A robot wrist joint is hollow. Down its middle runs a part that turns with the output, tells the rear encoder the output's angle, and keeps the cables off a shaft spinning at 3,000 rpm. 300 are needed a year.

Positions are from the reducer's output face, toward the rear.

- Output member: a bonded socket 8.04 in diameter, from −1.5 to −7.
- Reducer bore: 14, up to 51.5.
- Support bearing 8 × 12 × 3.5, whose front face sits at 51.6; it slides on from the rear.
- Beyond it, the spinning shaft's bore is 9.
- Encoder hub: bore 8.03, slides on from 85.8 and seats on the part's end at 89.4; it is held by two M2 set screws.
- Cable bundle 5.5 across, twisting by ±175°. Rubber holds it off both ends of the part: a bush 6.96 across, which reaches up to 3 into the front of the bore, and a grommet behind the encoder hub.
- Drag of bearing and cables about 0.01 N m; the encoder end must follow within 0.01°.

The rear shaft's 9 mm bore and the 5.5 mm bundle leave little wall. I settle on 7.98 outside and 7 inside, which is 0.49 mm of metal. Plastic that thin would wind up or dent under the set screws, so the part is turned from 304 precision tube.

Further forward the reducer leaves 14 mm, so I keep the outside at 10 there. That stiffens more than half the length, and its end at 51.6 is the shoulder that the bearing slides up to.

With 0.01 N m of drag, the thin 38 mm and the thick 52 mm together twist by about 0.002°.

The front 7 mm is turned down again to 7.98 for the bonded socket. The total length is 96.4, so the encoder hub seats on the end face and needs no setting. All end edges are broken 0.15 inside and out. That little is enough, because the rubber holds the cable insulation off them.

The model, in CadQuery:

```python
"""Small centre tube. z runs toward the rear, and the reducer's output face lies at z = -5: add 5 to a z here to get the brief's position."""

import cadquery as cq

in_z = 46.5  # reducer
wall_z = 64.5  # rotor shaft and rear bearing
brake_t, tube, tube_bore = 10, 8, 7
OUTPUT_Z = -5
TUBE_Z, TUBE_STEP, TUBE_PLAY = -12, 1, 0.02  # centre tubes
CAN_WALL = 6
RING_TOP = 4.5
HUB_LIP = 0.6
TUBE_EDGE = 0.15

brake_z = wall_z + CAN_WALL
brake_top = brake_z + brake_t
tube_end = brake_top + RING_TOP - HUB_LIP

bore, seat, stock, shoulder = tube_bore / 2, (tube - TUBE_PLAY) / 2, tube / 2 + TUBE_STEP, in_z + 0.1

result = (
    cq.Workplane("XZ")
    .polyline([
        (bore, TUBE_Z), (seat, TUBE_Z), (seat, OUTPUT_Z), (stock, OUTPUT_Z),
        (stock, shoulder), (seat, shoulder), (seat, tube_end), (bore, tube_end),
    ])
    .close()
    .revolve(360, (0, 0, 0), (0, 1, 0))
    .edges(cq.selectors.RadiusNthSelector(-1)).edges(">Z").chamfer(TUBE_STEP / 2)
    .faces("<Z or >Z").edges("%CIRCLE").chamfer(TUBE_EDGE)
)
```
